- Fixed body of a hi-hat clutch. It is clamped on the pull rod, guides a turning cam and gives a ball its clicks.
- Datum: the rod's axis, and the height of the follower screw.
- Rod: 6 to 6.35 mm, clamped by a radial M6 wing screw 14.8 mm above datum, up to 3 N·m.
- Follower: radial M5 screw below the wing screw. Its 6.6 mm dome seats 13.7 mm from the axis, with 0.8 mm of plain neck, 4.4 mm across, beneath.
- Cam: 16.93 mm across; its top rises to 9.9 mm above datum. The lever under it rises to 4.6 mm below.
- Ball: 2.5 mm, pressed inward with 10 to 16 N, stroke 0.8 mm, plunger mouth 12.15 mm from the axis. It needs 13 positions, 15° apart, centred opposite the screws, from 1.6 mm below to 3.5 mm above datum.
- A guard bush, 10.05 mm across and 3.3 mm long, sits in the rod's upper mouth.
- Load: 300 N along the rod. Sweat outside, grease inside.
- 6,000 a year.

The ball climbs with the lever, so its clicks must be straight flutes. That makes the head a length of extrusion: 6061-T6, with flutes and a flat nose in the profile, sawn, bored, cross-drilled and anodised.

The barrel is 24 mm across, which clears the plunger's mouth by 0.15 mm. Each flute is a 100° vee that lets the ball drop 0.57 mm, within its stroke. At 10 N it resists with 10 × tan 40° × 12.7 mm = 0.11 N·m. About 2.7 mm of wall remains between flute and cam.

The cam's bore is 17 mm and ends 0.5 mm above the cam's highest point. The underside stays 0.3 mm above the lever. A 6.6 mm bore takes both rods, and the M6 thread is 10.4 mm long. The nose is 12 mm wide, so the follower's dome sits wholly on its flat, and a 5.1 mm relief clears the plain neck.

CAD program (FreeCAD, mm):

```python
"""Head. Its underside is at z = 0; the datum, the follower screw's height, is at z = 4.3."""

import FreeCAD as App
import Part
from FreeCAD import Vector
from math import hypot, radians, sqrt, tan

M5 = 5
M6 = 6
HEAD_D, HEAD_H, HEAD_CHAMFER = 24, 26.1, 0.8
NOSE_X, NOSE_W, NOSE_R, NOSE_BLEND = 13.7, 12, 2.6, 3
FLUTES, CLICK = 13, 15
FLUTE_ROOT, FLUTE_ANGLE, FLUTE_R = 11.05, 100, 0.4
WING_AT, FOLLOWER_AT = 19.1, 4.3
BORE_D, BORE_DEPTH = 17, 14.7  # the cam's bearing
RELIEF_D, RELIEF = 5.1, 0.8  # clears the follower's plain neck
BUSH_D = 10
BUSH_PROUD = 0.2
BUSH_CHAMFER = 0.3
BUSH_H = 3.3  # it is pressed home on a shoulder above the wing screw
ROD_BORE = 6.6
SWING = (FLUTES - 1) * CLICK


def short_arc(centre, start, end):
    radius = (start - centre).Length
    middle = (start - centre) + (end - centre)
    middle.normalize()
    return Part.Arc(start, centre + middle * radius, end).toShape()


def head_outline():
    # the blend arc touches the head's circle and the nose's corner arc
    head_r = HEAD_D / 2
    cx, cy = -NOSE_X + NOSE_R, NOSE_W / 2 - NOSE_R
    d = hypot(cx, cy)
    to_head, to_corner = head_r + NOSE_BLEND, NOSE_R + NOSE_BLEND
    along = (to_head**2 - to_corner**2 + d**2) / (2 * d)
    across = sqrt(to_head**2 - along**2)
    bx = (along * cx + across * cy) / d
    by = (along * cy - across * cx) / d

    hx, hy = bx * head_r / to_head, by * head_r / to_head
    nx = cx + (bx - cx) * NOSE_R / to_corner
    ny = cy + (by - cy) * NOSE_R / to_corner
    return Part.Wire([
        Part.LineSegment(Vector(-NOSE_X, -cy, 0), Vector(-NOSE_X, cy, 0)).toShape(),
        short_arc(Vector(cx, cy, 0), Vector(-NOSE_X, cy, 0), Vector(nx, ny, 0)),
        short_arc(Vector(bx, by, 0), Vector(nx, ny, 0), Vector(hx, hy, 0)),
        Part.Arc(Vector(hx, hy, 0), Vector(head_r, 0, 0), Vector(hx, -hy, 0)).toShape(),
        short_arc(Vector(bx, -by, 0), Vector(hx, -hy, 0), Vector(nx, -ny, 0)),
        short_arc(Vector(cx, -cy, 0), Vector(nx, -ny, 0), Vector(-NOSE_X, -cy, 0)),
    ])


def flute():
    depth = HEAD_D / 2 - FLUTE_ROOT + 0.2
    half = depth * tan(radians(FLUTE_ANGLE / 2))
    outline = Part.makePolygon([
        Vector(FLUTE_ROOT, 0, 0),
        Vector(FLUTE_ROOT + depth, -half, 0),
        Vector(FLUTE_ROOT + depth, half, 0),
        Vector(FLUTE_ROOT, 0, 0),
    ])
    vee = Part.Face(outline).extrude(Vector(0, 0, HEAD_H))
    root = [e for e in vee.Edges if e.BoundBox.XMax < FLUTE_ROOT + 0.01]
    return vee.makeFillet(FLUTE_R, root)


head = Part.Face(head_outline()).extrude(Vector(0, 0, HEAD_H))
rims = [e for e in head.Edges if e.BoundBox.ZLength < 0.01]
head = head.makeChamfer(HEAD_CHAMFER, rims)

vee_cutter = flute()
for i in range(FLUTES):
    head = head.cut(vee_cutter.rotated(Vector(0, 0, 0), Vector(0, 0, 1), -SWING / 2 + i * CLICK))

head = head.cut(Part.makeCylinder(BORE_D / 2, BORE_DEPTH))
head = head.cut(Part.makeCylinder(ROD_BORE / 2, HEAD_H))

bush_depth = BUSH_H - BUSH_PROUD
head = head.cut(Part.makeCylinder(BUSH_D / 2, bush_depth, Vector(0, 0, HEAD_H - bush_depth)))
head = head.cut(
    Part.makeCone(
        BUSH_D / 2, BUSH_D / 2 + BUSH_CHAMFER, BUSH_CHAMFER, Vector(0, 0, HEAD_H - BUSH_CHAMFER)
    )
)

head = head.cut(Part.makeCylinder(M6 / 2, NOSE_X, Vector(0, 0, WING_AT), Vector(-1, 0, 0)))
head = head.cut(Part.makeCylinder(M5 / 2, NOSE_X, Vector(0, 0, FOLLOWER_AT), Vector(-1, 0, 0)))
head = head.cut(
    Part.makeCylinder(RELIEF_D / 2, RELIEF, Vector(-NOSE_X, 0, FOLLOWER_AT), Vector(1, 0, 0))
)

result = head
Part.show(result)
```
